Design the panel that holds the cable sockets on the side of a robot's base. All positions are from the middle of the opening that it covers.
- The opening is 180 × 76 mm, in a cast face with room for 226 × 120 mm. Four M6 holes are tapped at (±100, ±48).
- Motor socket: centred at (−26, 0). Its body is 110 × 34 mm and goes through the panel. Its flange is 5 mm thick and takes four M4 × 10 screws at ±65 and ±16 from its centre. Two of them lie in front of the casting, so no screw may stand out behind.
- Signal socket: M25 × 1.5 thread, at (66, 0).
- An M6 earthing stud goes in from the inside.
- Plugs weighing about a kilogram are pulled on and off by hand.
- We build 600 robots a year.

A flat plate does the job, so it is laser-cut from 6 mm S235, tapped and painted. The thickness comes from the threads. It gives the M4 screws 5 mm of thread and ends them 1 mm inside the rear face, so they clear the casting. The M25 × 1.5 socket gets four turns. No nuts are needed behind the panel, where a hand can't reach once it is on.

The plate is 220 × 116 mm with 8 mm corners and overlaps the opening by 20 mm on every side. The motor socket's window is 112 × 36 mm, 1 mm clear of the body all round. The M6 fixing holes are 6.6 mm.

The earthing stud sits at (78, 26). There it is inside the opening and leaves about 13 mm of steel to the signal socket's thread. Paint would insulate it, so all threads and the stud's seat on the rear face are masked. So are the seats under the heads of the four M6 fixing screws, which carry the earth on to the casting.

The part in build123d (millimetres):

```python
"""Connector panel."""

import math
from functools import cache
from typing import NamedTuple
from build123d import *

STAND_H = 2000
SHOULDER_X, SHOULDER_Z = 730, 535
LINK_L = 1150
FOREARM_L = 1220
FOREARM_RISE = 115
POSE = {"A1": -6, "A2": -102.2, "A3": 89.5, "A4": 0, "A5": 0, "A6": 0}
LEAD_IN = 0.5
GASKET_GAP = 1.2
PITCH = {3: 0.5, 4: 0.7, 5: 0.8, 6: 1, 8: 1.25, 10: 1.5, 12: 1.75, 16: 2, 20: 2.5, 24: 3}
CLEARANCE = {3: 3.4, 4: 4.5, 5: 5.5, 6: 6.6, 8: 9, 10: 11, 12: 13.5, 16: 17.5, 24: 25}
X, Y, Z = Vector(1, 0, 0), Vector(0, 1, 0), Vector(0, 0, 1)
FLIP = Rot(180, 0, 0)


def facing(at, z, x=None):
    """A place at a point, with its z along the given way."""
    return Plane(at, x_dir=x or (Y if abs(Vector(z).X) > 0.9 else X), z_dir=z).location


def around(frame, d, angles, z=0):
    """Places on a circle of a frame, at the given angles or so many evenly spaced."""
    angles = [360 * k / angles for k in range(angles)] if isinstance(angles, int) else angles
    return [frame * Rot(0, 0, a) * Pos(d / 2, 0, z) for a in angles]


class Bore(NamedTuple):
    """A drilled hole that enters along -z of its place; tapped to `thread` deep, or reamed."""
    place: Location
    d: float
    depth: float
    thread: float = 0
    pitch: float = 0
    reamed: bool = False


class Seat(NamedTuple):
    """A milled face or recess with its floor at its place: round, or drawn out by `long`; `core` is open already."""
    place: Location
    d: float
    depth: float
    core: float = 0
    long: float = 0
    lead: float = 0


def tap(place, m, thread, pitch=0):
    pitch = pitch or PITCH[m]
    return Bore(place, m, thread + 2 * pitch, thread, pitch)


class Screws(NamedTuple):
    """A set of screws: size, clamped length, and where each head bears in the product."""
    m: int
    length: float
    grip: float
    places: list
    standard: str = "ISO4762"

    def within(self, frame, z=0):
        return [frame.inverse() * place * Pos(0, 0, z) for place in self.places]

    def through(self, frame, start=0, depth=0):
        return [Bore(place, CLEARANCE[self.m], depth or self.grip - start + 1) for place in self.within(frame, -start)]

    def tapped(self, frame, thread=0):
        return [tap(place, self.m, thread or math.ceil(self.length - self.grip + 1.5 * PITCH[self.m])) for place in self.within(frame, -self.grip)]

    def sunk(self, frame, d, depth):
        return [Seat(place, d, depth) for place in self.within(frame)]


class Turned(NamedTuple):
    """A round piece along z: outside and bore as (diameter, z), both from the low end to the high one."""
    outside: list
    bore: list = ()
    chamfer: float = LEAD_IN

    def corners(self):
        """The half section as (radius, z), with every square outer corner chamfered."""
        bore = self.bore or [(0, self.outside[0][1]), (0, self.outside[-1][1])]
        ring, out = [Vector(d / 2, z) for d, z in (*self.outside, *bore[::-1])], []
        for before, here, after in zip(ring[-1:] + ring, ring, ring[1:] + ring[:1]):
            a, b = here - before, after - here
            c = min(self.chamfer, 0.45 * a.length, 0.45 * b.length)
            square = c > 0.4 and here.X > 0 and a.normalized().cross(b.normalized()).Z > 0.99
            out += [here - a.normalized() * c, here + b.normalized() * c] if square else [here]
        return [(p.X, p.Y) for p in out]

    def section(self):
        return flat(self.corners(), Plane.XZ)


def ring(outer, inner, z0, z1, chamfer=LEAD_IN):
    return Turned([(outer, z0), (outer, z1)], [(inner, z0), (inner, z1)] if inner else (), chamfer)


def flat(points, plane=Plane.XY):
    """A face through corners (u, v); a third number is that corner's radius."""
    corners, ends, edges = [Vector(*p[:2]) for p in points], [], []
    for k, (here, point) in enumerate(zip(corners, points)):
        back, on = (corners[k - 1] - here).normalized(), (corners[(k + 1) % len(corners)] - here).normalized()
        reach = point[2] / math.tan(math.radians(back.get_angle(on)) / 2) if len(point) > 2 else 0
        ends.append((here + back * reach, here + on * reach, -back))
    for (start, end, way), (following, *_) in zip(ends, ends[1:] + ends[:1]):
        edges += [Edge.make_tangent_arc(start, way, end)] if start != end else []
        edges.append(Edge.make_line(end, following))
    face = Face(Wire(edges))
    return plane * (face if face.normal_at().Z > 0 else -face)


def spun(points, place=Location()):
    return place * Solid.revolve(flat(points, Plane.XZ), 360, Axis.Z)


def drill(bores):
    for bore in bores:
        core = bore.d - bore.pitch
        mouth = [(bore.d / 2, 0.5), (bore.d / 2, -bore.thread), (core / 2, -bore.thread)] if bore.thread else [(core / 2, 0.5)]
        yield spun([(0, 0.5), *mouth, (core / 2, -bore.depth), (0, -bore.depth - 0.3 * core)], bore.place)


def cut(*groups):
    """Takes each group of solids out of the piece that is being built."""
    for group in groups:
        add(list(group), mode=Mode.SUBTRACT)


COLUMN = Pos(0, 0, STAND_H)
BASE = COLUMN * Rot(0, 0, -POSE["A1"])
STAND = Rot(0, 0, 45 - POSE["A1"])
LINK = COLUMN * Pos(SHOULDER_X, 0, SHOULDER_Z) * Rot(0, POSE["A2"], 0)
FOREARM = LINK * Pos(LINK_L, 0, 0) * Rot(0, POSE["A3"], 0)
WRIST = FOREARM * Pos(FOREARM_L, 0, FOREARM_RISE)
AXIAL = WRIST * facing((0, 0, 0), X)  # z along the forearm, from the wrist centre
MOTOR_PILOT = 114


class Motor(NamedTuple):
    """A servomotor with brake and resolver: flange face at z = 0, shaft toward +z, terminals toward +x."""
    name: str
    kg: float
    flange: float
    flange_t: float
    body: float
    length: float
    pilot_d: float
    screw_circle: float
    m: int
    shaft_d: float
    shaft_l: float
    key_w: float
    end_m: int
    torque: tuple  # rated and peak, N m
    plugs: tuple  # (x, y, z) of the foot of the power plug and of the resolver plug


MAIN = Motor("AC servomotor 400 V 5.5 kW, 30 Nm and 20 A at standstill, 4500 rpm at most, with shaft seal, 24 V brake and resolver", 27, 180, 18, 140, 288, MOTOR_PILOT, 200, 12, 32, 58, 10, 12, (30, 75), ((88, 0, -202), (88, 0, -238)))
SMALL = Motor("AC servomotor 400 V 2.6 kW, 9 Nm and 6 A at standstill, 4500 rpm at most, with shaft seal, 24 V brake and resolver", 10, 108, 12, 104, 226, 80, 125, 8, 20, 40, 6, 6, (9, 27), ((54, 16, -168), (54, -16, -168)))
END_GAP = 0.5
FOOT_T = 40
ANCHOR_SPOTS = [(405, 235), (405, 337), (337, 405), (235, 405)]
FEET = [STAND * Rot(0, 0, 90 * k) for k in range(4)]
BASE_PAD_Z = 34
BASE_H = 228
BOLT_CIRCLE, BOLT_ANGLES = 780, [90 * k + a for k in range(4) for a in (35, 55)]
PANEL_Y, PANEL_Z, PANEL_W, PANEL_H, PANEL_T = 280, 112, 220, 116, 6
PANEL = BASE * facing((0, PANEL_Y, PANEL_Z), Y)
POWER_SOCKET = (112, 36)
POWER_SOCKET_X = -26
DATA_SOCKET_X = 66
DATA_SOCKET_D = 25
DECK_Z = 442
A1_MOTOR_Z = 450
A1_MODULE, A1_PINION_TEETH, A1_GEAR_TEETH, A1_GEAR_Z = 3, 20, 86, 392
A1_MOTOR_X = A1_MODULE * (A1_PINION_TEETH + A1_GEAR_TEETH) / 2
MOTOR_RELIEF = 4
A2_FACE_Y = 70
A2_MOTOR_Y = 115
TAIL_X = -318
TAIL_Z = 546
TAIL_FACE_Y = -168
RAIL_Z, RAIL_T, RAIL_CIRCLE, RAIL_LUGS = 414, 6, 520, (-118, -62)
RAIL = COLUMN * Pos(0, 0, RAIL_Z)
STOP_T = 12
BOX_X = -272
BOX_Y = -4
BOX_Z = 618
BOX_L = 136
BOX_W = 140
BOX_H = 87
LID_T = 8
BOX_FLOOR_Z = 8  # the machined pads under its two screws
BOX = COLUMN * Pos(BOX_X, BOX_Y, BOX_Z)
BOARD_T = 1.6
BOARD_Z = 20
BOARD_HOLES = (90, 94)
BOARD = BOX * Pos(0, 0, BOARD_Z) * Rot(0, 0, 180)
HUB_BACK_Y = -198
DISH_Y = -245
ROD_PIN_X = 33
ROD_PIN_Z = 215
CYLINDER_Y = -232
KEEPER_Y = -284
KEEPER_T = 6
KEEPER_TURN = -54
KEEPER = LINK * facing((ROD_PIN_X, KEEPER_Y, ROD_PIN_Z), -Y) * Rot(0, 0, KEEPER_TURN)
BUFFERS = [LINK * facing((100, -85, 216 * way), (-0.966, 0, 0.259 * way), Y) for way in (-1, 1)]  # front and back
HUB_PLATE, HUB_PLATE_T = LINK * facing((22, HUB_BACK_Y - 3, 0), -Y), 4
TAIL_END_X = -132
A3_FACE_Y = -85
A3_MOTOR_Y = -50
A3_SEAT_Y, A3_WASHER = A3_MOTOR_Y - MOTOR_RELIEF - 2, ring(24, 13, 0, 2.5, 0)  # spot faces and hardened washers of the elbow's screws
PLATE_T = 18
PLATE = FOREARM * facing((TAIL_END_X - PLATE_T, 0, 0), X)
INTERFACE, INTERFACE_T = FOREARM * facing((196, 116, 72), Y), 5
MODULE = 2
DRIVE_TEETH = 26
CENTRE_TEETH = 36
SHAFT_RISE = 20
SHAFT_Y = math.sqrt((MODULE * (DRIVE_TEETH + CENTRE_TEETH) / 2) ** 2 - SHAFT_RISE ** 2)
MOTOR_Y = SHAFT_Y + MODULE * DRIVE_TEETH
MOTOR_FACE_X = TAIL_END_X - PLATE_T - FOREARM_L
HOUSING_SEAM_X = -431
SHIELD_END = -395
A4_FACE_X = -322
NECK_FLANGE_T = 14
A5_FACE_Y = 57
A6_FACE_X = 213
SIDE_FACE_Y = -100
DOME_Y = 112
DOME_CIRCLE = 212
DOME, COVER = WRIST * facing((0, DOME_Y, 0), Y), WRIST * facing((0, SIDE_FACE_Y - GASKET_GAP, 0), -Y)
END_WASHERS = {MAIN: ring(44, 13.5, 0, 4, 0), SMALL: ring(28, 6.6, 0, 3, 0)}  # they clamp the pinions against the shafts' shoulders
ROD_PIN = (LINK * Pos(ROD_PIN_X, CYLINDER_Y, ROD_PIN_Z)).position
TAIL_PIN = (COLUMN * Pos(TAIL_X, CYLINDER_Y, TAIL_Z)).position
CYLINDER = facing(TAIL_PIN, ROD_PIN - TAIL_PIN, (ROD_PIN - TAIL_PIN).cross(Y))
HEAD_SIDE = 84
PORT_Z = 573
MANIFOLD = CYLINDER * facing((HEAD_SIDE / 2, 0, PORT_Z), X, Z)
MANIFOLD_H = 72
TAIL_AXLE = COLUMN * facing((TAIL_X, TAIL_FACE_Y, TAIL_Z), -Y)
TAIL_KEEPER_T = 8
TAIL_KEEPER_Z = 81.5
CARRIER = {"A1": BASE * Pos(0, 0, BASE_H), "A2": COLUMN * facing((SHOULDER_X, A2_FACE_Y, SHOULDER_Z), -Y), "A3": FOREARM * facing((0, A3_FACE_Y, 0), -Y),
           "A4": WRIST * facing((A4_FACE_X, 0, 0), -X), "A5": WRIST * facing((0, A5_FACE_Y, 0), Y), "A6": WRIST * facing((A6_FACE_X, 0, 0), -X)}
CASE = CARRIER | {"A1": COLUMN * Pos(0, 0, BASE_H), "A2": LINK * facing((0, A2_FACE_Y, 0), -Y), "A3": LINK * facing((LINK_L, A3_FACE_Y, 0), -Y)}
MOTOR = {"A1": COLUMN * facing((A1_MOTOR_X, 0, A1_MOTOR_Z), -Z, Y), "A2": COLUMN * facing((SHOULDER_X, A2_MOTOR_Y, SHOULDER_Z), -Y, -X),
         "A3": FOREARM * facing((0, A3_MOTOR_Y, 0), -Y, -Z),
         **{axis: AXIAL * Pos(y, SHAFT_RISE * bool(y), MOTOR_FACE_X) * Rot(0, 0, -90) for axis, y in (("A4", -MOTOR_Y), ("A5", MOTOR_Y), ("A6", 0))}}
MAIN_AXES, WRIST_AXES = ("A1", "A2", "A3"), ("A4", "A5", "A6")


def motor_screws(motor, axes):
    return [place * FLIP for axis in axes for place in around(MOTOR[axis], motor.screw_circle, (45, 135, 225, 315), -motor.flange_t)]


def flipped(places):
    return [place * FLIP for place in places]


def end_screw(motor, length, axes):
    grip = END_GAP + END_WASHERS[motor].outside[-1][1]
    return Screws(motor.end_m, length, grip, [MOTOR[axis] * Pos(0, 0, motor.shaft_l + grip) for axis in axes])


A3_WASHER_T = A3_WASHER.outside[-1][1]
A3_GRIP = A3_SEAT_Y - A3_FACE_Y + A3_WASHER_T
SCREWS = {
    "Anchor screw": Screws(16, FOOT_T + 6, FOOT_T + 6, [foot * Pos(*spot, FOOT_T + 6) for foot in FEET for spot in ANCHOR_SPOTS]),  # drawn down to the floor
    "Base bolt": Screws(24, 65, BASE_PAD_Z + 4, around(BASE, BOLT_CIRCLE, BOLT_ANGLES, BASE_PAD_Z + 4), "ISO4017"),
    "Panel screw": Screws(6, 16, PANEL_T, [PANEL * Pos(x, y, PANEL_T) for x in (-100, 100) for y in (-48, 48)]),
    "Socket screw": Screws(4, 10, 5, [PANEL * Pos(POWER_SOCKET_X + x, y, PANEL_T + 5) for x in (-65, 65) for y in (-16, 16)]),
    "A1 carrier screw": Screws(16, 60, 38, flipped(around(CARRIER["A1"], 300, 16, -38))),
    "A1 case screw": Screws(16, 110, 83, flipped(around(CASE["A1"], 440, range(30, 350, 20), 39))),
    "Stop screw": Screws(16, 120, 83 + STOP_T, flipped(around(CASE["A1"], 440, (-10, 10), 39 - STOP_T))),
    "A1 gear screw": Screws(8, 25, 12, around(COLUMN, 148, 8, A1_GEAR_Z + 12)),
    "A2 carrier screw": Screws(16, 65, 45, flipped(around(CARRIER["A2"], 280, [90 + 360 * k / 28 for k in range(1, 28)], -45))),
    "A2 case screw": Screws(12, 50, 30, flipped(around(CASE["A2"], 346, 24, 102))),
    "A3 carrier screw": Screws(12, 50, A3_GRIP, flipped(around(CARRIER["A3"], 210, [a + b for a in (0, 180, 270) for b in (-14, 0, 14)], -A3_GRIP))),
    "A3 inner screw": Screws(12, 40, 22, flipped(around(CARRIER["A3"], 156, 12, -22))),  # sunk under the motor
    "A3 case screw": Screws(10, 40, 23, flipped(around(CASE["A3"], 286, 30, 80))),
    **{f"{axis} motor screw": Screws(12, 35, MAIN.flange_t, motor_screws(MAIN, [axis])) for axis in MAIN_AXES},
    "Wrist motor screw": Screws(8, 25, SMALL.flange_t, motor_screws(SMALL, WRIST_AXES)),
    "A1 pinion screw": end_screw(MAIN, 25, ["A1"]), "Motor pinion screw": end_screw(SMALL, 16, ["A4", "A5"]),
    "Plate screw": Screws(8, 25, 9, [PLATE * Pos(y, z, PLATE_T - 9) * FLIP for y, z in ((-84, 184), (0, 184), (84, 184), (-84, 86), (84, 86))]),  # their counterbores lie outside the motors' O-rings
    "Wrist screw": Screws(8, 180, 165, flipped(around(CASE["A4"], 206, [90 * k + a for k in range(4) for a in (-24, -12, 0, 12, 24)], 43))),
    "A4 case screw": Screws(8, 80, 30 + SHIELD_END - HOUSING_SEAM_X, flipped(around(CASE["A4"], 206, (45, 135, 225, 315), 43))),
    "A4 carrier screw": Screws(8, 25, NECK_FLANGE_T, flipped(around(CARRIER["A4"], 162, 20, -NECK_FLANGE_T))),
    "A5 carrier screw": Screws(8, 25, 15, flipped(around(CARRIER["A5"], 154, [a + b for a in (90, 270) for b in range(-24, 25, 12)], -15))),
    "Dome screw": Screws(6, 45, 32, around(DOME, DOME_CIRCLE, [11.25 + 22.5 * k for k in range(16)], 10)),
    "A6 case screw": Screws(6, 30, 17, flipped(around(CASE["A6"], 178, [90 * k + a for k in range(4) for a in (-24, -12, 0, 12, 24)], 18))),
    "Flange screw": Screws(8, 25, 15, flipped(around(CARRIER["A6"], 124, [15 + 30 * k for k in range(12)], -15))),
    "Cover screw": Screws(5, 12, 4 + GASKET_GAP, [COVER * Pos(x, way * z, 4) for x, z in ((-44, 48), (44, 54), (132, 49)) for way in (1, -1)]),
    "Tail screw": Screws(12, 60, 40, flipped(around(TAIL_AXLE, 58, (45, 135, 225, 315), -40))),
    "Tail keeper screw": Screws(10, 25, TAIL_KEEPER_T, around(TAIL_AXLE, 28, (90, 270), TAIL_KEEPER_Z + TAIL_KEEPER_T)),
    "Pin screw": Screws(8, 20, KEEPER_T, around(KEEPER, 28, 2, KEEPER_T)),
    "Keeper screw": Screws(8, 20, KEEPER_T, around(KEEPER, 84, 2, KEEPER_T)),
    "Manifold screw": Screws(8, 80, MANIFOLD_H, [MANIFOLD * Pos(13 * way, -24 * way, MANIFOLD_H) for way in (1, -1)]),
    "Buffer screw": Screws(8, 25, 13.6, [place * Pos(0, 0, 13.6) for place in BUFFERS]),
    "Hub plate screw": Screws(8, 16, HUB_PLATE_T, [HUB_PLATE * Pos(-10, z, HUB_PLATE_T) for z in (-30, 30)]),
    "Rail screw": Screws(8, 16, RAIL_T, around(RAIL, RAIL_CIRCLE, RAIL_LUGS, RAIL_T)),
    "Box screw": Screws(6, 20, BOX_FLOOR_Z + 1, [BOX * Pos(x, -18, BOX_FLOOR_Z + 1) for x in (-24, 30)]),
    "Board screw": Screws(3, 8, BOARD_T, [BOARD * Pos(u * BOARD_HOLES[0] / 2, v * BOARD_HOLES[1] / 2, BOARD_T) for u in (-1, 1) for v in (-1, 1)]),
    "Lid screw": Screws(4, 20, LID_T + GASKET_GAP, [BOX * Pos(u * (BOX_L / 2 - 6), v * (BOX_W / 2 - 6), BOX_H + GASKET_GAP + LID_T) for u in (-1, 1) for v in (-1, 1)]),
    "Interface screw": Screws(6, 16, INTERFACE_T, [INTERFACE * Pos(x, 0, INTERFACE_T) for x in (-50, 50)]),
}
EARTH_STUDS = {"base": PANEL * Pos(78, 26) * FLIP, "column": COLUMN * Pos(-30, -88, DECK_Z), "link arm": LINK * facing((1075, DISH_Y, 45), -Y)}


def stud_holes(places, frame, m=6, thread=10, pitch=0):
    return [tap(frame.inverse() * place, m, thread, pitch) for place in places]


PANEL_BORES = [*SCREWS["Panel screw"].through(PANEL), *SCREWS["Socket screw"].tapped(PANEL, PANEL_T + 2), tap(Pos(DATA_SOCKET_X, 0, PANEL_T), DATA_SOCKET_D, PANEL_T + 3, 1.5),
               *stud_holes([EARTH_STUDS["base"]], PANEL, thread=PANEL_T + 2)]


@cache
def panel_outline():
    with BuildSketch() as outline:
        RectangleRounded(PANEL_W, PANEL_H, 8)
        with Locations((POWER_SOCKET_X, 0)):
            RectangleRounded(*POWER_SOCKET, 3, mode=Mode.SUBTRACT)
    return outline.sketch.face()


with BuildPart() as panel:
    extrude(panel_outline(), PANEL_T)
    cut(drill(PANEL_BORES))

result = panel.part
```
